Under the crawler's lid a servo pans the camera. The part I need hangs from the lid, holds that servo, and seats the bearing that carries the camera's spindle.

Origin: the pan axis at the servo's front face, z up.
- Servo: its case lies below z = 0, from x = −11 to 35 and 28.5 mm wide, with M2.5 threads at (−8, ±11) and (32, ±11). Its 20.5 mm horn turns in the middle.
- Bearing: 25 × 37 × 7, from z = 7 to 14. The lid's own recess takes the top 2 mm and shuts it in.
- Spindle: up to 28 mm across just below the bearing.
- Lid: flat face at z = 12, M3 inserts at (±19, ±19), screws from below.

On an upright wall the camera's 12 N act 125 mm above the bearing, a moment of 1.5 N m. It is dry in there. One per crawler, 40 a year.

Servo and bearing must share one axis, or the spindle binds. I mill both seats into one block of 6061, with the bearing's bore and the horn's opening cut in the same setting. That alone doesn't centre the servo: its horn has 0.5 mm of air all round, and its M2.5 screws can shift by 0.2 mm in their 2.9 mm holes. So the spindle has to centre it. Put in only the two outer servo screws, loosely, and set the spindle with its bearing on the horn's boss and into the bore. Tighten those two, lift the spindle out, and add the inner two, which it covers.

The base is a web 3 mm thick, 62 × 48 mm, which covers the servo's screws. Around the axis stands a ring with a 37.01 mm bore, 5 mm deep. The bearing slips in and rests on a 2 mm step, and the lid holds it down. The ring's wall is 2 mm. Below the step the bore is 33 mm, which clears the spindle and leaves room for the heads of the two inner servo screws. The horn turns in a 21.5 mm hole.

Four arms, 7 mm wide, run from the ring to the lid's screws at full height. The screws pass right through them, and the camera's moment loads them lightly: 1.5 N m across 38 mm is only 39 N. One bearing can't hold all of that moment, so the web also passes on a share from the servo's output.

The part in CadQuery (millimetres):

```python
"""Pan housing. It carries the pan servo and its bearing under the lid"""

from math import hypot
import cadquery as cq

CLEAR = {2: 2.4, 2.5: 2.9, 3: 3.4, 4: 4.5, 5: 5.5, 6: 6.6}
BEARINGS = {"6704": (20, 27, 4, 22.3), "6802": (15, 24, 5, 17.9), "6803": (17, 26, 5, 19.9), "6805": (25, 37, 7, 28.8)}
LEAD_IN = 0.4
HORN_D = 20.5
SERVO_FACE_HOLES = [(x, y) for x in (-11, 11) for y in (8, -32)]
LID_TOP = 144
LID_BOSS = 13
PAN_BOSS_Z = LID_TOP - LID_BOSS
PAN_FACE_Z, PAN_WEB, PAN_HOUSING, PAN_SCREWS = PAN_BOSS_Z - 12, 3, (-24, 38, -24, 24), [(x, y) for x in (-19, 19) for y in (-19, 19)]
PAN_BEARING_Z = PAN_BOSS_Z - 5

PAN_SERVO_SCREWS = [(-y, x) for x, y in SERVO_FACE_HOLES]
PAN_SEAT = BEARINGS["6805"][1] + 0.01  # the outer ring slips in, and the lid shuts it in

height, seat = PAN_BOSS_Z - PAN_FACE_Z, PAN_SEAT
x0, x1, y0, y1 = PAN_HOUSING

web = (
    cq.Workplane("XY")
    .center((x0 + x1) / 2, (y0 + y1) / 2)
    .rect(x1 - x0, y1 - y0)
    .extrude(PAN_WEB)
    .edges("|Z")
    .fillet(6)
)

# Bearing ring with an arm out to each lid screw
plan = cq.Workplane("XY").circle(seat / 2 + 2).extrude(height)
for angle in (45, 135):
    plan = plan.union(
        cq.Workplane("XY").slot2D(2 * hypot(*PAN_SCREWS[0]) + 7, 7, angle).extrude(height)
    )
plan = (
    plan.edges("|Z")
    .filter(lambda e: hypot(e.Center().x, e.Center().y) < seat / 2 + 3 and abs(e.Center().y) > 1)
    .fillet(5.2)
)

# Horn hole, clearance bore and bearing seat with its lead-in
seat_z = height - (PAN_BOSS_Z - PAN_BEARING_Z)
bore = (
    cq.Workplane("XZ")
    .polyline([
        (0, 0),
        ((HORN_D + 1) / 2, 0),
        ((HORN_D + 1) / 2, PAN_WEB),
        ((seat - 4) / 2, PAN_WEB),
        ((seat - 4) / 2, seat_z),
        (seat / 2, seat_z),
        (seat / 2, height - LEAD_IN),
        (seat / 2 + LEAD_IN, height),
        (0, height),
    ])
    .close()
    .revolve(360, (0, 0, 0), (0, 1, 0))
)

servo_holes = cq.Workplane("XY").pushPoints(PAN_SERVO_SCREWS).circle(CLEAR[2.5] / 2).extrude(PAN_WEB)
lid_holes = cq.Workplane("XY").pushPoints(PAN_SCREWS).circle(CLEAR[3] / 2).extrude(height)

result = web.union(plan).cut(bore).cut(servo_holes).cut(lid_holes)
```
